This is the fixed foot of a welding robot arm. Heights are from the plinth, x runs backwards from the vertical turning axis.

- Plinth: 420 mm square, four M16 anchors on a 300 mm square.
- Reducer carrier on top: face at 140 mm, 176 mm across, twelve M12 on a 144 mm circle, one 8 mm locating pin on that circle at the front. Grease must not leak beneath it.
- A 56 mm cable tube is pressed in on the axis.
- The turning column above starts at 167 mm. The reducer's case turns with it, 250 mm across, with bolt heads down to 148 mm.
- Connector panel, 256 x 130 mm, facing backwards at x = 248, centre 95.5 mm high, six M5. Its leads run to the tube, and an earth lead to an M5 screw on bare iron inside.
- A 1.5 mm pan, held by eight M5, closes the hollow from below.
- Old grease leaves the reducer through a port in the base's side, closed by an M10x1 plug.
- Base and column are notched at the front: a 6 mm gauge pin, 167 mm from the axis, fits both notches only at zero.
- A 25 mm stop pin, with a 42 mm head from 172 to 192 mm, stands at x = 164. Struck sideways at 182 mm, it bends over at up to 28 kN and is then replaced.
- Loads: 3,500 N m tilting, 2,446 N m about the axis, 2.2 kN down.
- Welding shop, 300 a year.

The base has to be stiff, hollow for the leads, and cheap at 300 a year. A cored sand casting in ductile iron does that with one pattern, then milling on the pads, deck and panel face.

The foot is 372 mm square and rests on four corner pads, so underneath only these are milled flat. Tilting toward a corner puts up to 3,500/0.424 = 8.3 kN on one anchor. A skirt with walls of 9 to 14 mm, thickest at the corners by the foot, rises from a rounded square to a nearly round top.

The deck is 20 mm thick under the carrier. Twelve M12 at 50 kN grip 12 × 50 × 72 × 0.15 = 6,480 N m. An O-ring step inside the bolts holds the grease.

The connector box is cast on behind and opens into the skirt. The stop pin's socket sits in a 64 mm boss in its roof, under a slot 100 x 48 mm that gives the pin room to bend over.

The model, in CadQuery:

```python
"""Base."""

import math
import cadquery as cq

DRAFT, BLEND = 1.5, 4  # on the castings
PITCH = {5: 0.8}  # ISO 261, coarse
CLEARANCE = {12: 13.5, 16: 18}  # ISO 273, medium
COUNTERBORE = {12: 20}
DRILL_POINT = 140
LEAD_IN = 0.5
ZERO_PIN, ZERO_DEPTH = 6, 8


def polar(r, angle):
    return r * math.cos(math.radians(angle)), r * math.sin(math.radians(angle))


def bolt_circle(d, count, start=0):
    return [polar(d / 2, start + 360 * k / count) for k in range(count)]


def four(x, y):
    return [(-x, -y), (x, -y), (x, y), (-x, y)]


def both(half):
    """Corners of a half outline, after their mirror images about the first axis."""
    return [*((c[0], -c[1], *c[2:]) for c in half), *half[::-1]]


def top(z, x=0, y=0):
    return cq.Plane((x, y, z), (1, 0, 0), (0, 0, 1))


def under(z, x=0, y=0):
    return cq.Plane((x, y, z), (1, 0, 0), (0, 0, -1))


def far(y, x=0, z=0):
    """Faces +y; drawn in x and -z."""
    return cq.Plane((x, y, z), (1, 0, 0), (0, 1, 0))


def rear(x, y=0, z=0):
    """Faces backwards; drawn in y and z."""
    return cq.Plane((x, y, z), (0, 1, 0), (1, 0, 0))


def rounded(width, height, r):
    return cq.Sketch().rect(width, height).vertices().fillet(r)


def outline(corners, z):
    """A wire at height z through corners (x, y) or (x, y, radius)."""
    face = cq.Face.makeFromWires(cq.Wire.makePolygon([cq.Vector(c[0], c[1], z) for c in corners], close=True))
    for x, y, r in (c for c in corners if len(c) > 2):
        face = face.fillet2D(r, [min(face.Vertices(), key=lambda v: math.hypot(v.X - x, v.Y - y))])
    return face.outerWire()


def drafted(corners, z, amount):
    """Extrudes an outline from a parting face with draft."""
    start = outline(corners, z)
    end = start.offset2D(-abs(amount) * math.tan(math.radians(DRAFT)), "intersection")[0]
    return cq.Workplane(obj=cq.Solid.makeLoft([start, end.translate(cq.Vector(0, 0, amount))]))


def turn(profile):
    """Revolves (radius, height) corners about the z axis."""
    return cq.Workplane("XZ").polyline(profile).close().revolve(360, (0, 0, 0), (0, 1, 0))


def cutters(face, at, profile):
    """The same turned tool at every place on a face."""
    tool = turn(profile).val()
    return cq.Workplane(face).pushPoints(at).eachpoint(lambda place: tool.moved(place), True)


def drill_tip(d):
    return d / 2 / math.tan(math.radians(DRILL_POINT / 2))


def holes(face, at, d, depth, blind=False, sink=(), over=0):
    """A pattern of like holes, from `over` above their face. The face's normal points out of the metal."""
    profile = [(0, over), (d / 2, over), (d / 2, -depth), (0, -depth - drill_tip(d) * blind)]
    if sink:  # counterbore: diameter, depth
        profile[1:2] = [(sink[0] / 2, over), (sink[0] / 2, -sink[1]), (d / 2, -sink[1])]
    return cutters(face, at, profile)


def tapped(face, at, size, depth, fine=0, over=0):
    pitch = fine or PITCH[size]
    d, end = size - pitch, depth + 3 * pitch
    return cutters(
        face,
        at,
        [(0, over), (size / 2, over), (size / 2, -depth), (d / 2, -depth), (d / 2, -end), (0, -end - drill_tip(d))],
    )


def seat(face, steps):
    """A stepped bore, widest first, as (diameter, depth); every step has a lead-in."""
    profile, z = [(0, 0)], 0
    for d, depth in steps:
        profile += [(d / 2 + LEAD_IN, -z), (d / 2, -z - LEAD_IN), (d / 2, -depth)]
        z = depth
    return cutters(face, [(0, 0)], [*profile, (0, -z)])


CORD, CORD_GROOVE = 2, (2.7, 1.6)  # O-rings: cord; groove width, depth


def face_seal(bore_d, depth=0):
    """The step of a seat in which an O-ring lies under a flange, squeezed by a fifth."""
    return bore_d + 2 * CORD, depth + CORD_GROOVE[1]


GREASE_THREAD = (10, 1)
R1_OUTPUT = 176
R1_OUTPUT_BOLTS = (144, 12, 15)  # circle, count, first angle
R1_PIN = (180, 8)  # angle on the output's circle, diameter
FOOT, FOOT_TOP, FOOT_RELIEF = 372, 28, 6
FOOT_WAIST, PAD_START, PAD_CORNER = 168, 95, 38
ANCHOR_SQUARE, ANCHOR_SPOT = 300, (32, 2)  # for M16 with washers ISO 7089
BASE_TOP, BASE_TOP_D = 165, 278
BASE_SKIRT, BASE_SKIRT_R = 292, 82
BASE_WALL = 9
DECK_UNDER, DECK_TOP, DECK_WELL_D = 120, 145, 258
R1_Z = 140  # the face of reducer 1's carrier
TUBE1_D = 56
BOX_REAR, BOX_NECK, BOX_HALF, BOX_FLARE, BOX_TOP = 248, 103, 132, (183, 210), 163
BOX_BLEND, BOX_ROOTS = 55, ((121, 121, 140), (82, 112, 99))  # into the skirt: radius; at the foot and at the top, where it starts and where it turns
BOX_OPENING, BOX_FRONT = (110, 39, 152), 148  # half width, bottom, top; the inner front wall
MARK_REACH, MARK_WIDTH, MARK_HEIGHT = 170, 38, 40  # the block at the front that carries the zero mark: its reach from the turning axis, width, height
MARK_R = MARK_REACH - 3
STOP1_X, STOP1_D, STOP1_BOSS = 164, 25, (64, 94)  # the boss in the connector box: diameter, lower end
STOP1_SOCKET = (100, 132)
STOP1_ROOM = 42
STOP1_SLOT, STOP1_FLOOR, STOP1_WALL = (100, 48), 143, 6  # the slot's length and width; the height of its floor; the iron round it
PLATE_Z = (FOOT_TOP + BOX_TOP) / 2
PLATE_SCREWS = [(y, z) for y in (-120, 120) for z in (-50, 0, 50)]
PAN_SCREWS = four(50, 148) + four(148, 50)
BASE_O_RING = 80  # under the carrier, inside its bolts
BASE_SEAT = seat(top(DECK_TOP), [(R1_OUTPUT, DECK_TOP - R1_Z), face_seal(BASE_O_RING, DECK_TOP - R1_Z), (TUBE1_D, DECK_TOP - DECK_UNDER)])
BASE_JACKS = holes(under(0), four(120, 160) + four(160, 120), 10, FOOT_TOP)
BASE_DOWELS = holes(under(0), four(118, 176), 8, FOOT_TOP)
BASE_SIDE_TAPS = holes(under(FOOT_RELIEF), [(x, y) for x in (-22, 76) for y in (-158, 158)], 8, FOOT_TOP - FOOT_RELIEF)
BASE_PAN_TAPS = tapped(under(FOOT_RELIEF), PAN_SCREWS, 5, 10)
BASE_SPOTS = holes(top(FOOT_TOP), four(ANCHOR_SQUARE / 2, ANCHOR_SQUARE / 2), CLEARANCE[16], FOOT_TOP, sink=ANCHOR_SPOT)
BASE_PIN = holes(top(R1_Z), [polar(R1_OUTPUT_BOLTS[0] / 2, R1_PIN[0])], R1_PIN[1], 9, blind=True)
BASE_BOLTS = holes(under(DECK_UNDER), bolt_circle(*R1_OUTPUT_BOLTS), CLEARANCE[12], R1_Z - DECK_UNDER, sink=(COUNTERBORE[12], 2))
BASE_PLATE_TAPS = tapped(rear(BOX_REAR, 0, PLATE_Z), PLATE_SCREWS, 5, 10)
BASE_EARTH_TAP = tapped(rear(BOX_FRONT, 40, 126), [(0, 0)], 5, 8)  # left bare
STOP1_SEAT = seat(top(STOP1_FLOOR, STOP1_X), [(STOP1_ROOM, STOP1_FLOOR - STOP1_SOCKET[1]), (STOP1_D, STOP1_FLOOR - STOP1_SOCKET[0])])
STOP1_TAP = holes(rear(STOP1_X + STOP1_BOSS[0] / 2, 0, sum(STOP1_SOCKET) / 2), [(0, 0)], 6, (STOP1_BOSS[0] - STOP1_D) / 2 + 0.5, over=1)
DRAIN_Y, DRAIN_Z, DRAIN_D = 35, 130, (10, 9)  # diameters: upright, across
GREASE_Y = 141
BASE_GREASE = tapped(far(GREASE_Y, 0, DRAIN_Z), [(0, 0)], GREASE_THREAD[0], 12, fine=GREASE_THREAD[1], over=1)
DRAIN_UPRIGHT = holes(top(R1_Z), [(0, DRAIN_Y)], DRAIN_D[0], R1_Z - DRAIN_Z + DRAIN_D[0] / 2, blind=True, over=1)
DRAIN_ACROSS = holes(far(GREASE_Y, 0, DRAIN_Z), [(0, 0)], DRAIN_D[1], GREASE_Y - DRAIN_Y, blind=True, over=1)


def quartered(corners):
    return [(*polar(math.hypot(x, y), math.degrees(math.atan2(y, x)) + a), r) for a in (0, 90, 180, 270) for x, y, r in corners]


def box_section(z, x, y, corner):
    inset = (z - FOOT_TOP) * math.tan(math.radians(DRAFT))
    neck, half, (start, end) = BOX_NECK - inset, BOX_HALF - inset, (flare + inset / 2 for flare in BOX_FLARE)
    return outline(both([(60, 60), (x, y), (corner, neck, BOX_BLEND), (start, neck, 25), (end, half, 14), (BOX_REAR + 20, half)]), z)


def base_skin():
    edge, tip = FOOT / 2, FOOT / 2 - PAD_CORNER
    pad = [(edge, PAD_START, 10), (edge, tip, 10), (tip, edge, 10), (PAD_START, edge, 10)]
    waist = PAD_START - (edge - FOOT_WAIST)
    skin = drafted(quartered([(FOOT_WAIST, waist, 20), *pad, (waist, FOOT_WAIST, 20)]), FOOT_TOP, FOOT_RELIEF - FOOT_TOP)
    sole = drafted(
        [*((x - 2, y - 2, r) for x, y, r in pad), (PAD_START - 2, tip + 4, 10), (tip + 4, PAD_START - 2, 10)],
        FOOT_RELIEF,
        -FOOT_RELIEF,
    )
    for angle in (0, 90, 180, 270):
        skin = skin.union(sole.rotate((0, 0, 0), (0, 0, 1), angle))

    skirt = (
        cq.Workplane("XY", origin=(0, 0, FOOT_TOP))
        .placeSketch(
            rounded(BASE_SKIRT, BASE_SKIRT, BASE_SKIRT_R),
            rounded(BASE_TOP_D, BASE_TOP_D, BASE_TOP_D / 2 - 2).moved(cq.Location((0, 0, BASE_TOP - FOOT_TOP))),
        )
        .loft()
    )
    reach = BASE_SKIRT / 2 + 4
    skin = (
        skin.union(skirt)
        .edges(cq.selectors.BoxSelector((-reach, -reach, FOOT_TOP - 1), (reach, reach, FOOT_TOP + 1), boundingbox=True))
        .fillet(BLEND)
    )

    box = cq.Workplane(obj=cq.Solid.makeLoft([box_section(z, *root) for z, root in zip((FOOT_TOP, BOX_TOP), BOX_ROOTS)], True))
    box = box.faces(">Z").edges().fillet(3)
    box = box.cut(cq.Workplane(rear(BOX_REAR, 0, PLATE_Z)).rect(400, 400).extrude(50))

    mark = (
        cq.Workplane("XY", origin=(20 - MARK_REACH, 0, BASE_TOP - MARK_HEIGHT))
        .placeSketch(rounded(40, MARK_WIDTH, 6))
        .extrude(MARK_HEIGHT, taper=DRAFT)
        .faces("<Z")
        .edges()
        .fillet(4)
    )

    well = turn([(0, DECK_TOP), (DECK_WELL_D / 2 - 1, DECK_TOP), (DECK_WELL_D / 2, BASE_TOP + 1), (0, BASE_TOP + 1)])
    well = well.faces("<Z").edges().fillet(2)
    return skin.union(box).union(mark).cut(well)


def base_room():
    """The hollow under the deck and in the connector box."""
    half, low, high = BOX_OPENING
    neck = BOX_NECK - 12
    lower, upper = BASE_SKIRT - 2 * BASE_WALL, BASE_TOP_D - 2 * BASE_WALL + 4
    room = (
        cq.Workplane("XY", origin=(0, 0, -10))
        .placeSketch(
            rounded(lower, lower, BASE_SKIRT_R - 16),
            rounded(upper, upper, BASE_TOP_D / 2 - 26).moved(cq.Location((0, 0, DECK_UNDER + 10))),
        )
        .loft()
        .faces(">Z")
        .edges()
        .fillet(8)
    )
    passage = (
        cq.Workplane(rear(80, 0, (low + DECK_UNDER - 6) / 2))
        .placeSketch(rounded(2 * neck - 8, DECK_UNDER - 14 - low, 10))
        .extrude(90)
    )
    box = (
        cq.Workplane("XY")
        .add(outline(both([(BOX_FRONT, neck, 8), (BOX_FLARE[0] + 8, neck, 20), (BOX_FLARE[1] + 6, half, 10), (BOX_REAR + 20, half, 8)]), low))
        .toPending()
        .extrude(high - low)
        .faces("|Z")
        .edges()
        .fillet(4)
    )
    d, end = STOP1_BOSS
    boss = cq.Workplane(top(end, STOP1_X)).circle(d / 2).extrude(BOX_TOP - end).faces("<Z").edges().fillet(4)
    pad = STOP1_FLOOR - STOP1_WALL
    slot = (
        cq.Workplane(top(pad, STOP1_X))
        .slot2D(*(size + 2 * STOP1_WALL for size in STOP1_SLOT), 90)
        .extrude(BOX_TOP - pad)
    )
    room = room.union(passage).union(box).cut(boss).cut(slot)

    at_roof, at_pad = (
        room.edges(cq.selectors.BoxSelector((STOP1_X, -d, z - 1), (STOP1_X + d, d, z + 1))) for z in (high, pad)
    )
    round_boss = at_pad.filter(lambda e: e.geomType() == "CIRCLE" and e.radius() > d / 2 - 1)
    return room.newObject(at_roof.vals() + round_boss.vals()).fillet(3)


stop_slot = cq.Workplane(top(STOP1_FLOOR, STOP1_X)).slot2D(*STOP1_SLOT, 90).extrude(BOX_TOP - STOP1_FLOOR)

# Half of a zero mark. A 6 mm gauge pin lies in both halves only when their axis is at zero.
zero_notch = cq.Workplane(top(BASE_TOP, -MARK_R - ZERO_PIN)).slot2D(3 * ZERO_PIN, ZERO_PIN).extrude(-ZERO_DEPTH)

base = base_skin().cut(base_room()).cut(stop_slot).cut(BASE_SEAT).cut(STOP1_SEAT)
for pattern in (BASE_SPOTS, BASE_JACKS, BASE_DOWELS, BASE_SIDE_TAPS, BASE_PAN_TAPS, BASE_PIN, BASE_BOLTS, BASE_PLATE_TAPS, BASE_EARTH_TAP):
    base = base.cut(pattern)
for pattern in (STOP1_TAP, BASE_GREASE, DRAIN_UPRIGHT, DRAIN_ACROSS):
    base = base.cut(pattern)

result = base.cut(zero_notch)
```
